Design the rear half of a toy robot's left forearm and hand. Take the shoulder pivot as origin, z up along the arm, x outward and y backward; the front half meets it at y = 0.

The elbow axis runs along x at z -37. The upper arm's fork has 16 mm round cheeks at x -7.8 and 9.55. Its pivot bosses meet at x = 0: 8 mm thick on the inner side and 5.2 mm on the outer. An O-ring presses on the forearm's inner face. With the arm straight, the upper arm's flat end at z -36 must stop it; it bends 65 degrees forward.

The front half has 4.2 mm spigots, 1.2 mm high and bored 2.1 mm, at x -3, z -100.5 and x 0, z -57. They take 2.6 x 8 mm tapping screws with 4.9 mm heads, driven from behind. The fingers are 21.2 mm wide over both halves, with a 2.45 mm hole in each flank at x -1.4, z -110. A shield's 2.4 mm peg enters from behind at x 0, z -68. A child may push the hand back with 20 N, 86 mm below the elbow. 100,000 a year.

Forcing the hand backward is what loads this half. At the elbow it makes 1.7 N m, which the rim takes about 13 mm behind the axis, so some 130 N. The top is therefore closed by a 1.8 mm wall at z -36.05, and the upper arm lands on that wall.

It is injection moulded in ABS with 1.8 mm walls. Above, half a tongue 17 mm wide fills the fork. Its half bores of 8.2 and 5.6 mm run on the fork's bosses, and lie in the seam, so they need no side core. Round notches clear the cheeks as the elbow bends.

Two 8 mm bosses have sockets for the spigots and deep wells that hide the screw heads at the back. The hand is hollow, with a pocket for the fingers and a 2.4 mm peg, 4.5 mm long, that enters their flank. Closing the halves traps them without cement. A 2.6 mm hole takes the shield's peg.

CAD program (CadQuery, mm):

```python
"""Left forearm back."""

import math
import cadquery as cq

BACK = (0, 1, 0)
OUT = (1, 0, 0)
IN = (-1, 0, 0)
UP = (0, 0, 1)
WALL, PLAY = 1.8, 0.2
DRAFT = 1.0
EASE = 0.7
EDGE = 1.0  # radius on the armour's edges


def box(a0, a1, b0, b1):
    return [(a0, b0), (a1, b0), (a1, b1), (a0, b1)]


ELBOW_Z = -37  # along the arm, from the shoulder pivot
BOSS_D, SPIGOT_D, SPIGOT = 5.2, 4.2, 1.2
WELL_BOSS_D, WELL_D, WELL_FLOOR, CLEAR_D = 8.0, 5.4, 2.6, 2.9
PEG_D = 2.4  # the peg for the fingers, and the shield's peg, whose hole is 0.2 larger
FOREARM_SCREWS = [(-3, -100.5), (0, -57)]
FORK_R = 8
TONGUE_R = 9.4
TONGUE = {IN: 7.5, OUT: 9.5}
FOREARM_ROWS = [(-101, -12, 8, 14, 2.8), (-92, -13.2, 10, 15.5, 2.8), (-80, -13.9, 12, 17, 2.8), (-60, -14, 14, 17.5, 2.8), (-50, -14.8, 15, 17, 2.8), (-34, -14, 14.6, 14, 2.8)]
FOREARM_TOP, WRIST_Z = -36.05, -99
FOREARM_GROOVE, SHIELD_PEG = box(-4.6, 14, -89.4, -86.8), (0, -68)
HAND = [(-9.6, -94, 0), (6.4, -94, 0), (-11.3, -107.5, 0), (-6, -113, 0), (-0.4, -119, 0), (2.9, -116, 0), (-7.5, -95, 11), (5.6, -95, 12.2), (-8.5, -107, 12.4), (-4.5, -112, 13.4), (-0.7, -118, 13.4), (2.4, -115.5, 13.4)]
PALM_FLOOR = [(-8, -101, 0), (-9.3, -106.6, 0), (-5.9, -110, 0), (-5.1, -101, 0)]
PALM_ROOM = [*PALM_FLOOR, (-6, -101.4, 9), (-7.2, -106.6, 10), (-6, -108, 10)]
FINGER_WIDE = 5.3
FINGER_ROOT = [(2, -106), (-1.2, -119.2), (-8, -119.2), (-4.4, -115), (-3.6, -106)]  # their pocket in the hand
FINGER_PEG, FINGER_PEG_LONG = (-1.4, -110), 4.5  # each half of the hand has a peg that enters the fingers' flank


def spot(a, b, depth=0.0):
    """The point (a, b) of the parting plane, at that depth."""
    return cq.Vector(a, depth, b)


def contour(outline, depth, inset=0.0):
    """An outline as a wire at that depth, moved inward by inset."""
    p = [cq.Vector(*q) for q in outline]
    hand = math.copysign(1, sum(a.cross(b).z for a, b in zip(p, p[1:] + p[:1])))
    corners = []
    for i, q in enumerate(p):
        a, b = (q - p[i - 1]).normalized(), (p[(i + 1) % len(p)] - q).normalized()
        q = q + cq.Vector(UP).cross(a + b) * (hand * inset / (1 + a.dot(b)))
        corners.append(spot(q.x, q.y, depth))
    return cq.Wire.makePolygon(corners, close=True)


def prism(outline, start, end, draft=0.0, inset=0.0):
    """An outline drawn from depth start to depth end, narrowing by the draft on its way."""
    narrowed = inset + (end - start) * math.tan(math.radians(draft))
    return cq.Workplane(obj=cq.Solid.makeLoft([contour(outline, start, inset), contour(outline, end, narrowed)], True))


def facets(corners):
    """The planes (normal, distance) round these corners; what would lie under the outline leans out to the parting by the draft."""
    points, up = [spot(*c) for c in corners], cq.Vector(BACK)
    lean, rim = math.sin(math.radians(DRAFT)), []
    for run in (sorted(corners), sorted(corners, key=lambda c: (-c[0], -c[1], c[2]))):
        chain = []
        for c in run:
            if chain and chain[-1][:2] == c[:2]:
                continue
            while len(chain) > 1 and (chain[-1][0] - chain[-2][0]) * (c[1] - chain[-2][1]) - (chain[-1][1] - chain[-2][1]) * (c[0] - chain[-2][0]) < 1e-9:
                chain.pop()
            chain.append(c)
        rim += chain[:-1]
    planes = []
    for a, b in zip(rim, rim[1:] + rim[:1]):
        outward, edge = spot(b[1] - a[1], a[0] - b[0]).normalized(), (spot(*b) - spot(*a)).normalized()
        rise = (up - edge * edge.dot(up)).normalized()
        normal = outward * math.sqrt(1 - (lean / rise.dot(up)) ** 2) + rise * (lean / rise.dot(up))
        planes.append((normal, normal.dot(spot(*a))))

    # the upper faces of the convex hull, largest first
    hull = []
    for i, p in enumerate(points):
        for j, q in enumerate(points[:i]):
            for r in points[:j]:
                normal = (q - p).cross(r - p)
                size = normal.Length
                if size < 1e-9:
                    continue
                normal = normal * (math.copysign(1, normal.dot(up)) / size)
                if normal.dot(up) > 2 * lean and all((s - p).dot(normal) < 1e-7 for s in points):
                    hull.append((size, normal, normal.dot(p)))
    for _, normal, distance in sorted(hull, key=lambda f: f[0], reverse=True):
        if all(normal.dot(n) < 0.9988 for n, _ in planes):
            planes.append((normal, distance))
    return planes


def block(corners, inset=0.0, r=EDGE):
    """A faceted block of armour that stands on the parting plane: with its edges rounded by r, or with its faces moved in by inset."""
    r = 0 if inset else r
    planes = [*((n, d - inset - r) for n, d in facets(corners)), (cq.Vector(BACK) * -1, 1 + inset / 4)]
    faces = []
    for i, (normal, distance) in enumerate(planes):
        frame = cq.Plane(origin=normal * distance, normal=normal)
        ring = [frame.toWorldCoords(p) for p in ((-999, -999), (999, -999), (999, 999), (-999, 999))]
        for n, limit in planes[:i] + planes[i + 1:]:
            over, kept = [p.dot(n) - limit for p in ring], []
            for p, q, s, t in zip(ring, ring[1:] + ring[:1], over, over[1:] + over[:1]):
                if s < 1e-8:
                    kept.append(p)
                if s * t < 0 and min(abs(s), abs(t)) > 1e-8:
                    kept.append(p + (q - p) * (s / (s - t)))
            ring = kept
        if len(ring) > 2:
            faces.append(cq.Face.makeFromWires(cq.Wire.makePolygon(ring, close=True)))
    solid = cq.Solid.makeSolid(cq.Shell.makeShell(faces))
    if r:
        skins = solid.shell([], r, 1e-6).Shells()
        solid = cq.Solid.makeSolid(max(skins, key=lambda s: s.BoundingBox().DiagonalLength))
    return cq.Workplane(obj=solid)


def arch(row, lean):
    """One section of a lofted half shell: a superellipse that leans in from the parting by the draft."""
    z, a0, a1, depth, power = row
    middle, half, lean = (a0 + a1) / 2, (a1 - a0) / 2, min(lean * depth, 0.3 * (a1 - a0))
    turns = [k * math.pi / 200 for k in range(201)]
    rise = [abs(math.sin(t)) ** (2 / power) if 0 < k < 200 else 0 for k, t in enumerate(turns)]
    fine = [(middle + (half - lean * h) * math.copysign(abs(math.cos(t)) ** (2 / power), math.cos(t)), (depth + 0.5) * h - 0.5) for t, h in zip(turns, rise)]
    run = [0]
    for p, q in zip(fine, fine[1:]):
        run.append(run[-1] + math.dist(p, q))
    points = [fine[0]]
    for k in range(1, 12):
        s = run[-1] * k / 12
        i = max(j for j, length in enumerate(run) if length <= s)
        points.append([u + (v - u) * (s - run[i]) / (run[i + 1] - run[i]) for u, v in zip(fine[i], fine[i + 1])])
    points.append(fine[-1])
    ways = [spot(-lean, 0, way * depth).normalized() * (run[-1] / 12) for way in (1, -1)]
    curve = cq.Edge.makeSpline([spot(a, z, h) for a, h in points], tangents=ways, parameters=list(range(13)), scale=False)
    return cq.Wire.assembleEdges([curve, cq.Edge.makeLine(spot(a0, z, -0.5), spot(a1, z, -0.5))])


def evened(rows, count=14):
    """Rows at even steps, on curves that pass through the given ones and never overshoot them."""
    steps = [math.hypot(b[0] - a[0], max(abs(v - u) for u, v in zip(a[1:4], b[1:4]))) for a, b in zip(rows, rows[1:])]
    rates = [[(v - u) / h for u, v in zip(a, b)] for a, b, h in zip(rows, rows[1:], steps)]
    slopes = [rates[0], *([2 * p * q / (p + q) if p * q > 0 else 0 for p, q in zip(a, b)] for a, b in zip(rates, rates[1:])), rates[-1]]
    out = []
    for i in range(count):
        s, k = i * sum(steps) / (count - 1), 0
        while k < len(steps) - 1 and s > steps[k]:
            s, k = s - steps[k], k + 1
        t, h = s / steps[k], steps[k]
        out.append([(1 + 2 * t) * (1 - t) ** 2 * a + t * (1 - t) ** 2 * h * p + t * t * (3 - 2 * t) * b + t * t * (t - 1) * h * q for a, b, p, q in zip(rows[k], rows[k + 1], slopes[k], slopes[k + 1])])
    return out


def lofted(rows, inset=0.0):
    """A smooth half body through rows that rise along z, its skin moved in by inset."""
    rows, wires = evened(rows), []
    for k, (z, a0, a1, depth, power) in enumerate(rows):
        a, b = rows[max(k - 1, 0)], rows[min(k + 1, len(rows) - 1)]
        growth = [way * (b[i] - a[i]) / (b[0] - a[0]) for i, way in ((1, -1), (2, 1), (3, 1))]
        mean = sum(growth) / 3
        lift = inset * mean / math.hypot(1, mean)
        shift = [inset * math.hypot(1, g) - lift * g for g in growth]
        lean = math.tan(math.radians(1.5 * DRAFT)) * min(math.hypot(1, max(map(abs, growth[:2]))), 4)
        wires.append(arch((z + lift, a0 + shift[0], a1 - shift[1], depth - shift[2], power), lean))
    return cq.Workplane(obj=cq.Solid.makeLoft(wires))


def under(z):
    """What a half shell loses below a level face; the face rises by the draft."""
    slope = math.tan(math.radians(DRAFT))
    side = [(-5, z - 30), (45, z - 30), (45, z + 45 * slope), (-5, z - 5 * slope)]
    return cq.Workplane("YZ").polyline(side).close().extrude(99, both=True)


def over(z):
    return under(-z).mirror("XY")


def boss_d(d, depth):
    """A drafted boss's diameter so far from its tip."""
    return d + 2 * depth * math.tan(math.radians(EASE))


def pillar(at, pull, d):
    """A boss that stands from the wall down to just past the middle."""
    return cq.Solid.makeCone(d / 2, boss_d(d, 52) / 2, 52, spot(*at) - cq.Vector(pull) * 2, cq.Vector(pull))


def well(at):
    """Socket for the other half's spigot, clearance hole, and the well that the screw's head lies in."""
    socket, clear = SPIGOT_D / 2 + 0.1, CLEAR_D / 2
    steps = [(0, -1), (socket, -1), (socket, SPIGOT + 0.1), (clear, SPIGOT + 0.1), (clear, WELL_FLOOR), (WELL_D / 2, WELL_FLOOR), (boss_d(WELL_D, 45) / 2, 45 + WELL_FLOOR), (0, 45 + WELL_FLOOR)]
    return cq.Workplane("XY", origin=(at[0], 0, at[1])).polyline(steps).close().revolve(360, (0, 0, 0), (0, 1, 0))


def tongue(inset=0.0):
    """The forearm's end that lies in the upper arm's fork."""
    d = 2 * (TONGUE_R - inset)
    side = cq.Workplane("YZ", origin=(0, 0, ELBOW_Z - 5)).slot2D(10 + d, d, 90).extrude(20, both=True)
    return side.intersect(prism(box(-TONGUE[IN], TONGUE[OUT], ELBOW_Z - 13, ELBOW_Z + 13), -0.4, 12, DRAFT, inset))


def make_left_forearm_back():
    elbow = (0, ELBOW_Z)
    arm = (
        lofted(FOREARM_ROWS)
        .cut(over(FOREARM_TOP))
        .cut(under(WRIST_Z))
        .union(block(HAND))
        .union(tongue())
        .cut(prism(FOREARM_GROOVE, 0.5, 70).cut(lofted(FOREARM_ROWS, 0.6)))
    )

    notches = (
        cq.Workplane("YZ", origin=(0, 0, ELBOW_Z))
        .circle(FORK_R + 0.5)
        .extrude(25, both=True)
        .cut(prism(box(-TONGUE[IN], TONGUE[OUT], -60, 0), -1, 12, -DRAFT, 0.2))
    )

    room = (
        lofted(FOREARM_ROWS, WALL)
        .cut(over(FOREARM_TOP - WALL))
        .cut(under(WRIST_Z + WALL))
        .union(block(HAND, WALL).cut(under(FINGER_ROOT[0][1] + 3.3)))
        .union(block(PALM_ROOM, r=0))
    )
    for way, side in ((-1, IN), (1, OUT)):
        a0, a1 = sorted((way * (TONGUE[side] - WALL), way * (TONGUE[side] - 0.3)))
        room = room.cut(prism(box(a0, a1, ELBOW_Z - FORK_R + 1, ELBOW_Z + 12), -2, 50, -EASE))
    room = room.union(tongue(WALL))
    for at in FOREARM_SCREWS:
        room = room.cut(pillar(at, BACK, WELL_BOSS_D))

    behind = cq.Workplane("XY").box(800, 80, 800).translate((0, -40, 0))
    shield_hole = cq.Workplane("XZ", origin=(SHIELD_PEG[0], 25, SHIELD_PEG[1])).circle((PEG_D + 0.2) / 2).extrude(20)
    arm = (
        arm.cut(notches)
        .cut(room)
        .cut(behind)
        .cut(prism(FINGER_ROOT, -1, 2 * FINGER_WIDE, EASE, -PLAY))
        .cut(shield_hole)
        .cut(pillar(elbow, OUT, BOSS_D + 2 * PLAY))  # the fork's bosses are the elbow's pin
        .cut(pillar(elbow, IN, WELL_BOSS_D + PLAY))
    )

    peg = (
        cq.Workplane("XZ", origin=(FINGER_PEG[0], 2 * FINGER_WIDE, FINGER_PEG[1]))
        .circle(PEG_D / 2)
        .extrude(FINGER_PEG_LONG)
        .faces("<Y")
        .edges()
        .chamfer(0.3)
    )
    arm = arm.union(peg)
    for at in FOREARM_SCREWS:
        arm = arm.cut(well(at))
    return arm


result = make_left_forearm_back()
```
